- One half of an empty dummy propellant tank for a lander prototype. Two halves meet at the equator and are closed for good.
- Datum: the tank's centre, with the pole axis horizontal.
- Finished tank: round, 845 mm across over a pleated film blanket that needs 12 mm of depth.
- Pole: a turned boss with a 50 mm flange and a 19.7 mm spigot, 4 mm long, is joined to the outside. The boss is held at its far end, 505 mm from the datum.
- No fluid and no pressure. The whole tank may weigh up to 12 kg.
- A hard landing slows it at 74 m/s², which puts about 0.33 kN on each boss for a 9 kg tank.
- Outdoors, rain and sun. Eight halves a year.

With nothing inside, the shell only has to keep its shape and stay light. I spin it from 1.52 mm 5052-H32. All eight halves come off one simple former, where pressing would need a die. The shell weighs 2π × 0.407² m² × 1.52 mm × 2,680 kg/m³ = 4.2 kg, and the pole's cap brings a half to 4.4 kg.

The outside is 815 mm across, which leaves 15 mm all round for the blanket. The equator ends in a plain edge, for a butt weld to the other half.

The pole is a cap of its own, flat for 84 mm across, so the boss's flange seats fully. A 20 mm hole centres the spigot. A 4 mm vent sits 34 mm off the axis, outside the flange but still on the flat, because the welded tank would otherwise trap air.

The flat also takes the boss's bending in a hard landing, and the dome's 1.52 mm skin is too weak for that. The boss stands 100 mm out, so 0.33 kN bends the flat with 33 N·m. Even with the flat's rim held rigid, that would make 0.75 × 33,000 / (42 × 1.52²) = 255 MPa in the skin at the edge of the flange. 5052-H32 yields at 193 MPa, and at about 90 MPa beside a weld.

So the cap is 4.76 mm 5052-H32, 160 mm across. It sits behind a 130 mm hole in the dome, welded all round outside and stitched inside. I spin it over the same former, with an 84 mm disc of the 1.52 mm sheet laid on the pole. That lifts the cap's flat level with the dome's skin, so the boss keeps its seat and its length.

Two caps add 0.4 kg, so a 9 kg tank becomes 9.4 kg, and each boss takes 0.35 kN, or 35 N·m. Even with no help from the cap's rim, that makes 6 × 35,000 / (2π × 25 × 4.76²) = 59 MPa at the edge of the flange, against the 90 MPa beside a weld. The thin dome takes the bending on a ring 130 mm across, and by its curve, so it sees less. The pole welds still need a look after the first drop.

The part in build123d (millimetres):

```python
"""Tank half. The origin is the tank's centre. Z is the pole axis, upright here but horizontal in the lander."""

from math import asin, cos, pi, sin, sqrt
from build123d import *

SKIN = 1.52
VENT_D = 4
TANK_CORE_R, TANK_FLAT_R, TANK_POLE_HOLE, TANK_VENT_AT = 406, 42, 20, 34
TANK_BANDS = 22  # the dome is spun in narrow conical bands
CAP_T, CAP_R, CAP_HOLE_R = 4.76, 80, 65  # the pole's cap takes the boss's bending, behind a hole in the dome


def bore(at, d, depth):
    """A plain hole down the Z axis of a place."""
    add(Solid.make_cylinder(d / 2, depth, Plane(at * Pos(0, 0, -depth))), mode=Mode.SUBTRACT)


def section(*points):
    """Half of a round piece, as (radius, height) points."""
    return Face(Wire.make_polygon([(r, 0, z) for r, z in points]))


TANK_POLE_Z = sqrt(TANK_CORE_R ** 2 - TANK_FLAT_R ** 2) + SKIN


def tank_profile(extra=0.0):
    """(radius, height) from the pole's flat to the equator, on the inside or that far outside it."""
    start = asin(TANK_FLAT_R / TANK_CORE_R)
    angles = [start + (pi / 2 - start) * k / TANK_BANDS for k in range(TANK_BANDS + 1)]
    points = [((TANK_CORE_R + extra) * sin(a), (TANK_CORE_R + extra) * cos(a)) for a in angles]
    top = TANK_POLE_Z - SKIN + extra
    return [(TANK_POLE_HOLE / 2, top), (points[0][0], top), *points[1:]]


def dome_point(r, extra=0.0):
    """(radius, height) at that radius, on the inside of the dome or that far outside it."""
    return r, sqrt((TANK_CORE_R + extra) ** 2 - r ** 2)


def half_profile():
    """Dome and cap as welded. The cap's flat is lifted level with the dome's skin, where the boss seats."""
    inside = [*tank_profile(SKIN - CAP_T)[:2], *[p for p in tank_profile(-CAP_T)[2:] if p[0] < CAP_R],
              dome_point(CAP_R, -CAP_T), dome_point(CAP_R), *[p for p in tank_profile() if p[0] > CAP_R]]
    outside = [*tank_profile(SKIN)[:2], dome_point(CAP_HOLE_R), dome_point(CAP_HOLE_R, SKIN),
               *[p for p in tank_profile(SKIN) if p[0] > CAP_HOLE_R]]
    return inside + outside[::-1]


with BuildPart() as half:
    revolve(section(*half_profile()), Axis.Z)
    bore(Pos(TANK_VENT_AT, 0, TANK_POLE_Z), VENT_D, CAP_T)

result = half.part
```
